Joists carry the plywood panels on which a concrete printing robot builds walls.
- Cross beams 100 mm wide lie below at 1,150 mm pitch, tops at 170 mm above the floor. The joist is welded to them.
- The undersides of the panels are at 220 mm.
- Two joists in line make up the bed's length of 9,400 mm. They meet over the middle of a beam.
- On six of the ten joists, panels of 2,350 x 990 mm butt together along the centre line. Their M6 screws lie 25 mm to each side of it, at 375, 1,975, 2,725 and 4,325 mm from the joist's end. The four outer joists take only one of these rows.
- Worst load: a double-bead wall 2.8 m high standing along the joist, about 5 kN a metre.
- Wet mortar and wash water reach it.
- Sixty a year.

Beams and panels leave 50 mm of height, so I only choose width and wall. The width has to give both panels a seat and take two rows of screws 50 mm apart. An 80 x 50 tube does that with about 34 mm of flat seat for each panel, inside its 6 mm corner radii.

With a 3 mm wall its section modulus is about 12,000 mm³. A wall of 5 kN a metre over 1,150 mm gives 0.83 kN m, so about 70 MPa, which mild steel carries easily.

A 3 mm wall is too thin for a lasting M6 thread, and the panels will be changed when they wear. So the top gets eight 9 mm holes for rivet nuts. The tube is sawn to 4,700 mm, its end edges are broken 0.3 mm by hand, and it is drilled. It is painted only after it is welded to the beams, as paint would spoil the welds.

CAD program (build123d, mm):

```python
"""Bed joist."""

from collections import namedtuple
from functools import cache
from build123d import *

Tube = namedtuple("Tube", "w h wall r")
EDGE_BREAK = 0.3
PANEL = (2350, 990)
PANEL_SCREWS = (1600, 940)
JOIST = Tube(80, 50, 3, 6)
JOIST_L = 4700
RIVET_NUT_D = 9
CUT, CENTRE = Mode.SUBTRACT, [(0, 0)]


def span(x0, x1, y0, y1):
    return [(x0, y0), (x1, y0), (x1, y1), (x0, y1)]


def rect(w, h, x=0, y=0):
    """The corners of a rectangle; two points if one side is 0."""
    return list(dict.fromkeys(span(x - w / 2, x + w / 2, y - h / 2, y + h / 2)))


def row(step, count):
    return [step * (k - (count - 1) / 2) for k in range(count)]


def slab(outline, z0, z1, plane=Plane.XY, r=0, mode=Mode.ADD):
    with BuildSketch(plane.offset(z0), mode=Mode.PRIVATE) as sketch:
        Polygon(*outline, align=None)
        if r:
            fillet(sketch.vertices(), r)
    extrude(sketch.sketch, z1 - z0, dir=plane.z_dir, mode=mode)


def disc(d, z0, z1, points=CENTRE, plane=Plane.XY, mode=Mode.ADD):
    with Locations(*[plane.location * Pos(x, y, (z0 + z1) / 2) for x, y in points]):
        Cylinder(d / 2, abs(z1 - z0), mode=mode)


def holes(d, z0, z1, points=CENTRE, plane=Plane.XY):
    disc(d, z0, z1, points, plane, CUT)


def break_edges(cut_edges, size):
    """A size of 0 leaves the piece as it comes off the laser or saw."""
    if size:
        chamfer(cut_edges, size)


def box_tube(section, z0, z1, plane=Plane.XY, lift=0):
    slab(rect(section.w, section.h, 0, lift), z0, z1, plane, section.r)
    slab(rect(section.w - 2 * section.wall, section.h - 2 * section.wall, 0, lift), z0, z1, plane, section.r - section.wall, CUT)


def lying(section, length):
    """Tube or flat bar along X, about its middle, on z = 0."""
    if isinstance(section, Tube):
        box_tube(section, -length / 2, length / 2, Plane.YZ, section.h / 2)
    else:
        slab(rect(length, section.w), 0, section.h)


@cache
def make_bed_joist(edge_break=EDGE_BREAK):
    with BuildPart() as p:
        lying(JOIST, JOIST_L)
        break_edges(p.edges().filter_by(Plane.YZ), edge_break)
        holes(RIVET_NUT_D, JOIST.h - JOIST.wall, JOIST.h, [hole for x in row(PANEL[0], 2) for hole in rect(PANEL_SCREWS[0], PANEL[1] - PANEL_SCREWS[1], x)])
    return p.part


result = make_bed_joist()
```
